Base of a lidar turret that sinks 22 mm into a robot vacuum. Plan positions from the turret's axis, y forward; heights from the floor, turret up.
- Guide rods: 4 mm steel, greased for life, at (±36, 22). A 10.4 mm spring round each, 9 mm inside, pushes up at height 67 with 3 to 6 N.
- Lead-screw pusher at (-52, 19.5): its 8.4 mm sleeve passes down through, and its flange at 80.3 presses down.
- Deck underside at 82 stops the rise; a roof at 56 ends the sinking.
- Window tube, polycarbonate: 62 mm outside, 1.4 wall, foot at 86, joined dust-tight.
- Lidar: 40 mm body from 80.5; three ears at 85, radius 23.5, at 10, 95 and 275°. Its head spins at 17 mm radius, up to 99.8.
- Two cable plugs pass through; they need openings of 11 x 6 and 9 mm. One cable rises past the head at 240°.
- A hand may press anywhere on the 67 mm cap; it must not jam.
- 200,000 a year.

Jamming under a hand is the main risk. The cap's rear edge lies 55.5 mm behind the rods, so a sleeve stays free only while it is longer than twice the friction times that offset. Sleeves 30.5 mm long, from 51.5 to 82, slide up to a friction of 0.27. Dry ABS on steel, at 0.3 to 0.4, would jam, so the sleeves depend on the rods' grease, which brings it down to about 0.15. The grease must be one that doesn't attack ABS. Their tops also stop the turret against the deck.

The springs slip over the 8.4 mm sleeves and bear on 10.8 mm shoulders at 67. Gussets tie these to the plate, which is 2.3 mm thick and ends at 80.3 under the pusher. A 9 mm hole passes the pusher's sleeve.

A 62 mm dish carries the window on its rim at 86, with a spigot inside to centre it. ABS welds to polycarbonate, which seals the joint. Three bosses hold the lidar's ears.

Both plug openings go straight through the floor, and a pillar at 240° keeps the cable off the spinning head. All features follow the mould's pull, so it needs no slides.

CAD program (CadQuery, mm):

```python
"""Turret carrier. The origin lies on the floor, 96 mm behind the turret's axis."""

import math
import cadquery as cq

DRAFT = 0.6
WALL = 2.5
LEAD_IN = 0.3
SMALL_PILOT = 1.75
SMALL_BOSS = 4.8
ORIGIN = (0, 0)


def at(centre, radius, angle):
    return centre[0] + radius * math.cos(math.radians(angle)), centre[1] + radius * math.sin(math.radians(angle))


def bearing_of(a, b):
    return math.degrees(math.atan2(b[1] - a[1], b[0] - a[0]))


def both(x, y):
    return [(x, y), (-x, y)]


DECK_TOP = 84.5
DECK_UNDER = DECK_TOP - WALL
TURRET = (0, 96)
WINDOW_D = 62
HEAD_UNDER = 102
WINDOW_UNDER = 86
CARRIER_UNDER = 78
LIDAR_SCREWS = [at(ORIGIN, 23.5, a) for a in (10, 95, 275)]
CABLE_R, CABLE_IN, CABLE_UP = 24.5, 125, 240  # the keys' cable comes in at the front, and rises behind a pillar at the rear
LIDAR_EAR_Z = 85
LIDAR_CABLE = (4, 16)
TURRET_RODS = both(36, 118)
TURRET_SCREW = (-52, 115.5)
TURRET_SEAT = 67
TURRET_SLEEVE_Z = 51.5
CARRIER_FLOOR = CARRIER_UNDER + 2.3
SLEEVE_BORE = 4.15
GUIDE_D = 8.4
PLUG_HOLE = 9  # passes a two-pin XH or a four-pin ZH plug


def link(a, ra, b, rb, z0, z1):
    """Two circles and the tangents between them, leaning in from z0 towards z1."""
    way, open_ = bearing_of(a, b), math.degrees(math.acos((ra - rb) / math.dist(a, b)))
    return (
        cq.Workplane("XY", origin=(0, 0, z0))
        .moveTo(*at(b, rb, way - open_))
        .threePointArc(at(b, rb, way), at(b, rb, way + open_))
        .lineTo(*at(a, ra, way + open_))
        .threePointArc(at(a, ra, way + 180), at(a, ra, way - open_))
        .close()
        .extrude(z1 - z0, taper=DRAFT)
    )


def revolved(*profile):
    """A profile of (radius, z) turned about Z."""
    return cq.Workplane("XZ").polyline(profile).close().revolve(360, (0, 0, 0), (0, 1, 0))


def band(r0, r1, a0, a1, centre, z0, z1):
    """Part of a ring, leaning in from z0 towards z1."""
    lean = abs(z1 - z0) * math.tan(math.radians(DRAFT))
    ring = revolved((r0, z0), (r1, z0), (r1 - lean, z1), (r0 + lean, z1)).translate((*centre, 0))
    wedge = (
        cq.Workplane("XY", origin=(0, 0, z0))
        .polyline([at(centre, r0 - 2, a0), at(centre, r1 + 2, a0), at(centre, r1 + 2, a1), at(centre, r0 - 2, a1)])
        .close()
        .extrude(z1 - z0, taper=DRAFT)
    )
    return ring.intersect(wedge)


def placed(solid, spots):
    return cq.Workplane("XY").pushPoints(spots).eachpoint(lambda loc: solid.val().moved(loc))


def bosses(spots, d, z0, z1):
    """Round bosses or pegs, of diameter d at z0."""
    r = d / 2 - abs(z1 - z0) * math.tan(math.radians(DRAFT))
    return placed(revolved((0, z0), (d / 2, z0), (r, z1), (0, z1)), spots)


def holes(spots, d, z0, z1, lean=0.0):
    """Holes from their mouth at z0, which has a lead-in, to z1."""
    r, way = d / 2 - abs(z1 - z0) * math.tan(math.radians(lean)), math.copysign(1, z1 - z0)
    return placed(revolved((0, z0), (d / 2 + LEAD_IN, z0), (d / 2, z0 + way * LEAD_IN), (r, z1), (0, z1)), spots)


def bores(spots, mouth, far):
    """Bores for guide rods, narrowest at far."""
    return holes(spots, SLEEVE_BORE + 2 * abs(far - mouth) * math.tan(math.radians(0.5)), mouth, far, 0.5)


def about(spots):
    return [(x + TURRET[0], y + TURRET[1]) for x, y in spots]


r, floor = WINDOW_D / 2, CARRIER_FLOOR

carrier = (
    revolved(
        (0, CARRIER_UNDER), (r + 0.05, CARRIER_UNDER), (r - 0.05, WINDOW_UNDER), (r - 1.45, WINDOW_UNDER),
        (r - 1.55, 87.5), (r - 2.8, 87.5), (r - 2.9, floor), (0, floor),
    )
    .translate((*TURRET, 0))
    .union(link(TURRET, 18, TURRET_RODS[0], 5.8, CARRIER_UNDER, floor))
    .union(link(TURRET, 18, TURRET_RODS[1], 5.8, CARRIER_UNDER, floor))
    .union(link(at(TURRET, 22, 150), 8, TURRET_SCREW, 7.4, CARRIER_UNDER, floor))
    .union(bosses(TURRET_RODS, GUIDE_D, floor, DECK_UNDER))
    .union(bosses(TURRET_RODS, 10.8, CARRIER_UNDER, TURRET_SEAT))  # the springs bear on these shoulders
)
for rod, inner in zip(TURRET_RODS, both(19, 108.5)):
    carrier = carrier.union(link(rod, 1.1, inner, 1.1, CARRIER_UNDER, TURRET_SEAT + 2))  # gussets

# passes the key board's eight-pin SH plug
plug_slot = (
    cq.Workplane("XY", origin=(*at(TURRET, CABLE_R, CABLE_IN), floor))
    .transformed(rotate=(0, 0, CABLE_IN - 90))
    .sketch()
    .rect(11, 6)
    .vertices()
    .fillet(1.5)
    .finalize()
    .extrude(CARRIER_UNDER - floor, taper=DRAFT)
)

carrier = (
    carrier
    .union(bosses(TURRET_RODS, GUIDE_D, CARRIER_UNDER, TURRET_SLEEVE_Z))  # long enough not to cock under a hand on the cap
    .cut(bores(TURRET_RODS, TURRET_SLEEVE_Z, DECK_UNDER))
    .cut(holes([TURRET_SCREW], 9, floor, CARRIER_UNDER))
    .union(bosses(about(LIDAR_SCREWS), SMALL_BOSS, floor, LIDAR_EAR_Z))
    .cut(holes(about(LIDAR_SCREWS), SMALL_PILOT, LIDAR_EAR_Z, CARRIER_UNDER + 1))
    .cut(plug_slot)
    # holds the cable off the lidar's head
    .union(band(21.6, 23.2, CABLE_UP - 3, CABLE_UP + 7, TURRET, floor, HEAD_UNDER - 1.3))
    .union(band(22, 26.6, CABLE_UP + 3.4, CABLE_UP + 7, TURRET, floor, HEAD_UNDER - 1.3))
    .cut(holes(about([LIDAR_CABLE]), PLUG_HOLE, floor, CARRIER_UNDER))
)

result = carrier
```
